Behind a robot's fixed beam, a cable chain and the incoming supplies need a carrier. Its datum is the inlet end (x = 0), the beam's rear face (y = 0) and the chain's underside (z = 0). The beam has M5 threads at x = 45, 345, 645, 945 and 1,245, z = 38, and ends at x = 1,320; from x = 1,298 on, its end cap stands 4.2 mm proud of the rear face. The chain is 50 wide and 28 high, centred at y = 48. Its end is held by two M4 screws at x = 660, y = 39 and 57, and at full travel its lower run lies out to x = 1,327. The carrier also takes two M20 sockets, an 8 mm air tube, an M16 socket, an earth bar on two M4 screws 38 apart, and a press connector (opening 74 x 48, M4 screws at 92 x 42). Chain and leads weigh under 6 kg; plugs are pulled often. Make 300 a year.

One folded channel can be shelf, guard and socket panel at once. DC01 sheet of 2 mm is laser-cut with all its openings and then bent, which needs no tooling at 300 a year.

The floor is 95 mm wide, so about 20 mm stays free on each side of the chain. A 25 mm lip keeps the chain in and stiffens the long edge; the 52 mm back takes the five M5 screws.

The M20 sockets and the air tube pass through a panel folded up at the inlet end. The press connector and the M16 socket sit in the floor at x = 220 and 320, well before the chain begins, and their plugs pull off downward.

M4 threads would not hold in 2 mm sheet, so the chain and the press connector get clinch nuts in 5.4 mm holes. The tray is 1,290 mm long and stays 8 mm short of the beam's end cap; the chain spans the last 37 mm of its run by itself.

The model, in FreeCAD:

```python
"""Traverse tray. Origin: the brief's datum in x and y, but z = 0 is the floor's underside, 2 mm below the chain's."""

import math
import FreeCAD as App
import Part
from FreeCAD import Vector

X, Y, Z = Vector(1, 0, 0), Vector(0, 1, 0), Vector(0, 0, 1)
BOTH = (-1, 1)
CLEAR = {3: 3.4, 4: 4.5, 5: 5.5, 6: 6.6, 8: 9, 12: 13.5}
CLINCH_HOLE = 5.4
SHEET = 2
CHAIN_FIXED = 160
CHAIN_HOLE_AT = 15
CHAIN_HOLES = 18
BEAM_W = 160
TRAY_L, TRAY_W, TRAY_BACK, TRAY_LIP = 1290, 95, 52, 25
TRAY_SCREWS, TRAY_SCREW_Z = [45 + 300 * k for k in range(5)], 40
INLETS = (23, 53, 78)
INLET_Z = 28
INLET_D = 20
AIR_HOLE = 12
PRESS_SOCKET = (220, 47)
PRESS_CUTOUT = (74, 48)
PRESS_HOLES = (92, 42)
FENCE_SOCKET = (320, 78)
TRAVERSE_BEND = (805, 128)
SOCKET_D = 16
EARTH_BAR = (75, 12)
EARTH_BAR_HOLES = 38


def grid(du, dv, about=(0, 0)):
    return [(about[0] + a * du / 2, about[1] + b * dv / 2) for a in (BOTH if du else (0,)) for b in (BOTH if dv else (0,))]


def on_z(z, points):
    return [(x, y, z) for x, y in points]


def outline(corners):
    """A face from square corners (x, y, z) or (x, y, z, radius)."""
    spots, edges, ends = [Vector(*c[:3]) for c in corners], [], []
    for k, corner in enumerate(corners):
        here = spots[k]
        r = corner[3] if len(corner) > 3 else 0
        back = (spots[k - 1] - here).normalize()
        on = (spots[(k + 1) % len(spots)] - here).normalize()
        ends.append((here + back * r, here + on * r))
        if r:
            middle = here + (back + on) * (r * (1 - math.sqrt(0.5)))
            edges.append(Part.Arc(ends[-1][0], middle, ends[-1][1]).toShape())
    edges += [Part.makeLine(a[1], b[0]) for a, b in zip(ends, ends[1:] + ends[:1])]
    return Part.Face(Part.Wire(Part.sortEdges(edges)[0]))


def holes(d, points, way, depth):
    return [Part.makeCylinder(d / 2, depth, Vector(*p), way) for p in points]


chain_end = (TRAVERSE_BEND[0] - CHAIN_FIXED + CHAIN_HOLE_AT, TRAVERSE_BEND[1] - BEAM_W / 2)

x = 3 * SHEET
tray = outline([
    (x, 0, TRAY_BACK),
    (x, 0, 0, 2 * SHEET),
    (x, TRAY_W, 0, 2 * SHEET),
    (x, TRAY_W, TRAY_LIP),
    (x, TRAY_W - SHEET, TRAY_LIP),
    (x, TRAY_W - SHEET, SHEET, SHEET),
    (x, SHEET, SHEET, SHEET),
    (x, SHEET, TRAY_BACK),
]).extrude(X * (TRAY_L - x))

# inlet panel
y = 7
panel = outline([
    (0, y, TRAY_BACK),
    (0, y, 0, 2 * SHEET),
    (10, y, 0),
    (10, y, SHEET),
    (SHEET, y, SHEET, SHEET),
    (SHEET, y, TRAY_BACK),
]).extrude(Y * (TRAY_W - 2 * y))
tray = tray.fuse(panel).removeSplitter()

cuts = holes(CLEAR[5], [(x, 0, TRAY_SCREW_Z) for x in TRAY_SCREWS], Y, SHEET)
cuts += holes(CLINCH_HOLE, on_z(0, grid(0, CHAIN_HOLES, chain_end) + grid(*PRESS_HOLES, PRESS_SOCKET)), Z, SHEET)
cuts += holes(INLET_D + 0.3, [(0, y, INLET_Z) for y in INLETS[:2]], X, SHEET)
cuts += holes(CLEAR[4], on_z(0, grid(EARTH_BAR_HOLES, 0, EARTH_BAR)), Z, SHEET)
a, b, c, d = grid(*PRESS_CUTOUT, PRESS_SOCKET)
cuts.append(outline([(u, v, 0, 3) for u, v in (a, c, d, b)]).extrude(Z * SHEET))
cuts += holes(SOCKET_D + 0.3, on_z(0, [FENCE_SOCKET]), Z, SHEET)
cuts += holes(AIR_HOLE, [(0, INLETS[2], INLET_Z)], X, SHEET)

result = tray.cut(cuts).removeSplitter()
Part.show(result)
```
